The driven rod of a parallelogram finger; each gripper has a left and a right one. Origin on the palm pivot at mid height, x outward, y forward.

- Palm pivot: fixed pin 3 h6, between plates 18 mm apart that end about 4 mm ahead of it.
- Fingertip pivot, y 42.6: pin 3 h6, 24 long, which must stay fixed in this rod. The distal rod turning on it is 16 high, with 4.4 mm radius round the pin, and reaches outward to a second pin 11.7 away.
- Lever pivot, y −22: a bush 6 mm outside, 5 long, centred on mid height. The driving rod, 9.2 wide, lies directly against one end of it.
- A parallel rod, 8 wide and 8.4 high, comes within 10.0 mm between centrelines.

Swing: 29° inward to 31° outward. Loads: at the fingertip pin 64 N across and 300 N along the rod; 158 N at the lever. Dry, indoors; 400 a year.

One shape can serve both hands if it is the same above and below its middle, so I make it symmetrical and turn it over for the other finger.

It is printed in PLA with the bores upright, so the layers run round the lever's eye and along the rod. Some faces then lie on supports, so hub, lever and fork have 0.3 mm of play per side.

The hub is 17.4 mm high and 9.4 mm wide. The 64 N acts at 42.6 mm, and with the 300 N pull the section through the bore sees about 11 + 3 = 14 MPa. Outside the palm the rod rises to 24 mm, so each fork cheek is 3.7 mm thick round the fixed pin. PLA creeps, so the press in the 2.98 mm bores will not hold the pin for good: it is also locked with a drop of cyanoacrylate at its ends, kept clear of the distal rod. The outer side is hollowed, because the distal rod nests there as the finger shuts.

The lever is 4.4 mm thick with an eye of 6.5 mm radius. A taller spine stiffens it and stops short of the driving rod.

The model, in OpenSCAD:

```openscad
// Internal rod. The same above and below its middle plane: turned over, it serves the other finger.

$fn = 96;
eps = 0.01;

FLOOR = 4.0;
CEILING = 22.0;
PLAY = 0.2;  // between printed faces that pass each other
ROUGH_PLAY = 0.3;  // where one of them is printed on supports
LEAD_IN = 0.3;
ROD_LENGTH = 42.6;
HELD_BORE = 2.98;
RUNNING_BORE = 3.05;
LEVER = 22.0;
BUSH_LENGTH = 5.0;
EYE_BORE = 6.1;
ROD_W = 9.4;
ROD_H = 24.0;
ROD_EDGE = 1.0;
ROD_STEP_Y = 10.5;
ROD_STEP_R = 1.5;
ROD_OFFSET = 0.4;
HUB_H = CEILING - FLOOR - 2 * ROUGH_PLAY;
HOLLOW_X = 0.5;  // floor and start of the hollow side
HOLLOW_Y = 13.5;
FORK_DEPTH = 5.0;
LEVER_SPINE = [[-4.3, 0], [-4.3, -6.8, 3], [0.0, -11.8, 20], [1.8, -14.6], [3.2, -14.6], [4.0, 0]];
LEVER_BELLY = [[-4.3, -7.8, 3], [-8.4, -12.5, 6]];  // makes up for the spine where that runs out
LEVER_EYE_R = 6.5;
LEVER_T = BUSH_LENGTH - 2 * ROUGH_PLAY;
DISTAL_H = 16.0;

gap = DISTAL_H + 2 * ROUGH_PLAY;
root = ROD_LENGTH - FORK_DEPTH;

function xy(c) = [c[0], c[1]];

// The arc of radius r that rounds corner p between its neighbours a and b.
function rounded(a, p, b, r) =
    let (u = (a - p) / norm(a - p),
         v = (b - p) / norm(b - p),
         half = acos(u * v) / 2,
         m = (u + v) / norm(u + v),
         centre = p + m * r / sin(half),
         middle = atan2(-m[1], -m[0]),
         turn = (90 - half) * sign(cross(u, v)),
         n = ceil($fn * (90 - half) / 180))
    [for (k = [0:n]) let (t = middle + turn * (1 - 2 * k / n)) centre + r * [cos(t), sin(t)]];

// A polygon from corners [x, y] or [x, y, radius].
module outline(corners) {
    n = len(corners);
    polygon([for (i = [0:n - 1])
        each len(corners[i]) == 3
            ? rounded(xy(corners[(i + n - 1) % n]), xy(corners[i]), xy(corners[(i + 1) % n]), corners[i][2])
            : [xy(corners[i])]]);
}

edge_steps = 12;
edge_angles = [for (k = [0:edge_steps]) 90 * k / edge_steps];

// Round end of the beam, with rounded rims.
module rod_end(height) {
    r = ROD_W / 2 - ROD_EDGE;
    h = height / 2 - ROD_EDGE;
    rim = [for (a = edge_angles) [r + ROD_EDGE * sin(a), h + ROD_EDGE * cos(a)]];
    rotate_extrude()
        polygon(concat(
            [[0, -height / 2], [0, height / 2]],
            rim,
            [for (k = [edge_steps:-1:0]) [rim[k][0], -rim[k][1]]]));
}

// Straight part of the beam: its rounded edges follow the step from hub height to full height.
module rod_middle() {
    slope = atan2((ROD_H - HUB_H) / 2, 1);
    t = ROD_STEP_R * tan(slope / 2);
    steps = 12;
    // y, z and slope along the top
    top = concat(
        [[0, HUB_H / 2, 0]],
        [for (k = [0:steps]) let (s = slope * k / steps)
            [ROD_STEP_Y - 0.5 - t + ROD_STEP_R * sin(s), HUB_H / 2 + ROD_STEP_R * (1 - cos(s)), s]],
        [for (k = [steps:-1:0]) let (s = slope * k / steps)
            [ROD_STEP_Y + 0.5 + t - ROD_STEP_R * sin(s), ROD_H / 2 - ROD_STEP_R * (1 - cos(s)), s]],
        [[ROD_LENGTH, ROD_H / 2, 0]]);

    // half of a section: x from the middle, depth below the top
    right = [for (a = edge_angles) [ROD_W / 2 - ROD_EDGE + ROD_EDGE * sin(a), ROD_EDGE * (1 - cos(a))]];
    across = concat([for (k = [edge_steps:-1:0]) [-right[k][0], right[k][1]]], right);
    m = len(across);
    n = 2 * m;
    last = len(top) - 1;

    points = [for (p = top) each concat(
        [for (q = across)
            [q[0], p[0] + q[1] * sin(p[2]), p[1] - q[1] * cos(p[2])]],
        [for (k = [m - 1:-1:0]) let (q = across[k])
            [q[0], p[0] + q[1] * sin(p[2]), -p[1] + q[1] * cos(p[2])]])];
    faces = concat(
        [[for (j = [0:n - 1]) j]],
        [for (i = [0:last - 1], j = [0:n - 1]) let (k = (j + 1) % n)
            each [[i * n + j, (i + 1) * n + j, (i + 1) * n + k],
                  [i * n + j, (i + 1) * n + k, i * n + k]]],
        [[for (j = [n - 1:-1:0]) last * n + j]]);
    polyhedron(points, faces, convexity = 4);
}

// Bore through the given height, with a lead-in at both ends.
module bore_hole(bore, height) {
    r = bore / 2;
    h = height / 2;
    rotate_extrude()
        polygon([
            [0, -h - eps], [r + LEAD_IN + eps, -h - eps], [r, -h + LEAD_IN],
            [r, h - LEAD_IN], [r + LEAD_IN + eps, h + eps], [0, h + eps]]);
}

difference() {
    union() {
        // beam: low between the plates, tall outside them
        translate([ROD_OFFSET, 0, 0]) {
            rod_end(HUB_H);
            rod_middle();
            translate([0, ROD_LENGTH, 0]) rod_end(ROD_H);
        }
        // the lever's spine leaves room for the driving rod
        linear_extrude(HUB_H - 2 * PLAY, center = true)
            outline(LEVER_SPINE);
        // lever
        linear_extrude(LEVER_T, center = true) {
            outline(concat(
                [[ROD_OFFSET - ROD_W / 2, 0]],
                LEVER_BELLY,
                [[-LEVER_EYE_R, -LEVER], [LEVER_EYE_R, -LEVER], [ROD_OFFSET + ROD_W / 2, 0]]));
            translate([0, -LEVER]) circle(LEVER_EYE_R);
        }
    }
    // fork, and the hollow side in which the distal rod nests as the finger shuts
    linear_extrude(gap, center = true)
        outline([
            [-ROD_W, root], [-1.5, root], [HOLLOW_X, root - 1.4], [HOLLOW_X, HOLLOW_Y + 2, 2], [ROD_W, HOLLOW_Y - 2],
            [ROD_W, ROD_LENGTH + ROD_W], [-ROD_W, ROD_LENGTH + ROD_W]]);
    for (hole = [[0, RUNNING_BORE, HUB_H], [ROD_LENGTH, HELD_BORE, ROD_H], [-LEVER, EYE_BORE, LEVER_T]])
        translate([0, hole[0], 0]) bore_hole(hole[1], hole[2]);
}
```
